Behind the smoked visor of a robot's face, this part hides the inside of the head and holds two lit eyes; 200 a year are needed. The head is an egg 224 mm long and 137 mm thick, and the 1.5 mm visor follows its surface over 155 × 82 mm with 13 mm corners, centred 2 mm above the egg's middle; this part carries the visor and is itself carried by a 4 mm ledge round the edge of the face shell. From the egg's middle, the eyes are 16 × 24.5 mm, upright, 42 mm to each side and 13 mm up; a camera with a 12 mm barrel looks out 13 mm down, and infrared emitters for a remote control shine out 20 mm up. It sees no load beyond a hand on the visor.

A thin skin, curved both ways, is all this needs. I print it in nylon powder at 1.2 mm: 200 a year don't justify a mould, and the slight grain of a print disappears behind smoked plastic. Matt black paint stops reflections and hides the joint lines.

The outside runs 1.6 mm below the head's surface, which is the visor's thickness plus 0.1 mm of glue, so the visor ends up flush. The outline equals the visor's, and its edge lies on the ledge all round.

The eye openings are slots with 0.25 mm of play. The camera gets a 16 mm hole, wider than its barrel, to keep the edge out of the picture. A slot of 40 × 8 mm lets the infrared out, since the black paint would block it.

The model, in CadQuery:

```python
"""Face mask. Black, right behind the visor: it holds the eyes, and hides all else but the camera and the infrared emitters."""

import cadquery as cq

GLUE = 0.1  # bond line
SEAM = 0.25  # gap round a cover
HEAD_HALF = 112
HEAD_R = 68.5
VISOR = (155, 82, 13)
VISOR_UP = 2
VISOR_T = 1.5
MASK_FRONT, MASK_T, LENS_HOLE, REMOTE_SLOT, REMOTE_UP = VISOR_T + GLUE, 1.2, 16, (40, 8), 20
MASK_BACK = MASK_FRONT + MASK_T
EYE, EYE_X, EYE_UP = (16, 24.5), 42, 13
CAMERA_UP = -13


def head_skin(wall=0):
    """The head's egg, wall inside its skin, with the surface's seam away from the front half."""
    return (
        cq.Workplane("XY")
        .ellipseArc(HEAD_HALF - wall, HEAD_R - wall, 0, 180, startAtCurrent=False)
        .close()
        .revolve(360, (0, 0), (1, 0))
    )


def visor_prism():
    """The visor's outline, from 25 in front of the egg's middle outward."""
    return (
        cq.Workplane("XZ", origin=(0, -25, VISOR_UP))
        .rect(VISOR[0], VISOR[1])
        .extrude(50)
        .edges("|Y")
        .fillet(VISOR[2])
    )


result = (
    head_skin(MASK_FRONT)
    .intersect(visor_prism())
    .cut(head_skin(MASK_BACK))
    .copyWorkplane(cq.Workplane("XZ"))
    .pushPoints([(EYE_X, EYE_UP), (-EYE_X, EYE_UP)])
    .slot2D(EYE[1] + 2 * SEAM, EYE[0] + 2 * SEAM, 90)
    .cutBlind(HEAD_R)
    .moveTo(0, CAMERA_UP)
    .circle(LENS_HOLE / 2)
    .moveTo(0, REMOTE_UP)
    .slot2D(*REMOTE_SLOT)
    .cutBlind(HEAD_R)
)
```
